A 1.2 kg indoor robot car steers by skidding its four wheels round, and needs tyres that grip vinyl and can be fitted by hand; at 3,000 cars a year that is 12,000. Outside, the tyre is 65 mm in diameter and at most 27 mm wide. The plastic rim has a bed 49.2 mm in diameter, reaching 10.3 mm to each side of the wheel's middle. Beyond it are lips of 52 mm on the outer side and 50.8 mm on the inner, out to 13 mm. Two opposite keys cross the bed, 0.8 mm high and 2.4 mm wide at the top. Each wheel carries about 3 N, with up to 0.08 N m of drive and 2 N of side force.

Grip and stretch point to natural rubber, pressed from a charge between four tread segments and stripped off its core.

It must hold without glue, so the bore is moulded 1.1 mm under the rim's diameter, about 2%. Stretched over the lip, it grips the bed. Friction alone needn't carry the drive: notches in both beads fit the rim's two keys, which at stall share 0.08 N m / 25 mm = 3.2 N.

With only 3 N on it, a solid ring would hardly flatten. I make the section hollow, with a 1.9 mm wall under the tread and a bead at each edge to take the side force. The hollow is open toward the rim, so the core can come out.

The tread is 0.8 mm deep, in 24 pitches of zigzag blocks, three rows on each side of the middle. The tyre is 26 mm wide, flush with the rim.

The model, in FreeCAD:

```python
"""Tyre."""

import FreeCAD as App
import Part
from FreeCAD import Vector

SIDES = (-1, 1)
TYRE_R, TREAD_BASE, WHEEL_HALF, RIM_R, BARREL_R, FLANGE_Z = 32.5, 31.7, 13, 26, 24.6, 10.3
TREAD_PITCHES, TREAD_BLOCK = 24, 7.2
TYRE_STRETCH = 0.55  # its bore is moulded 2% under the rim
TREAD_ROWS = [(0.6, 3), (3.9, 6.3), (7.2, 10.4)]
ORIGIN, AXIS = Vector(0, 0, 0), Vector(0, 0, 1)


def polygon_face(points):
    return Part.Face(Part.makePolygon(points + points[:1]))


def tyre_keys(half_height):
    """Two ribs across the rim's bed, which sit in notches of the tyre's beads"""
    outline = [(-0.6, -1.6), (0.8, -1.2), (0.8, 1.2), (-0.6, 1.6)]
    key = polygon_face([Vector(BARREL_R + x, y, -half_height) for x, y in outline])
    key = key.extrude(Vector(0, 0, 2 * half_height))
    return [key, key.rotated(ORIGIN, AXIS, 180)]


bead, lip = BARREL_R - TYRE_STRETCH, RIM_R - TYRE_STRETCH

# one pitch of the tread
zigzag = [(-1.2, -WHEEL_HALF), (1.3, -3.45), (-0.3, 0), (1.3, 3.45), (-1.2, WHEEL_HALF)]
pitch = polygon_face(
    [Vector(0, y + TREAD_BLOCK / 2, z) for y, z in zigzag]
    + [Vector(0, y - TREAD_BLOCK / 2, z) for y, z in zigzag[::-1]]
).extrude(Vector(TYRE_R + 1, 0, 0))
tread = []
for side in SIDES:
    for low, high in TREAD_ROWS:
        row = polygon_face([
            Vector(TYRE_R - 1.2, 0, side * low),
            Vector(TYRE_R, 0, side * low),
            Vector(TYRE_R, 0, side * high),
            Vector(TYRE_R - 1.2, 0, side * high),
        ])
        # a sector wide enough for one block
        row = row.rotated(ORIGIN, AXIS, -15).revolve(ORIGIN, AXIS, 30)
        tread += row.common(pitch).Solids

# the carcass
points = [(29.8, 8.8), (28.6, 10.2), (26.6, 8), (bead, 8), (bead, FLANGE_Z), (lip, FLANGE_Z + 0.3), (lip, 12.6), (27.5, WHEEL_HALF)]
upper = [Vector(x, 0, z) for x, z in points]
lower = [Vector(x, 0, -z) for x, z in points]
shoulder_top, shoulder_bottom = Vector(TREAD_BASE, 0, 10.6), Vector(TREAD_BASE, 0, -10.6)

edges = [Part.makeLine(a, b) for a, b in zip(upper[:-1], upper[1:])]
edges.append(Part.Arc(upper[-1], Vector(30.2, 0, 12.4), shoulder_top).toShape())
edges.append(Part.makeLine(shoulder_top, shoulder_bottom))
edges.append(Part.Arc(shoulder_bottom, Vector(30.2, 0, -12.4), lower[-1]).toShape())
edges += [Part.makeLine(a, b) for a, b in zip(lower[:0:-1], lower[-2::-1])]
edges.append(Part.makeLine(lower[0], upper[0]))
tyre = Part.Face(Part.Wire(edges)).revolve(ORIGIN, AXIS, 360)

blocks = [block.rotated(ORIGIN, AXIS, i * 360 / TREAD_PITCHES) for i in range(TREAD_PITCHES) for block in tread]
tyre = tyre.multiFuse(blocks).removeSplitter()
tyre = tyre.cut(tyre_keys(FLANGE_Z + 0.3))

result = tyre.removeSplitter()
Part.show(result)
```
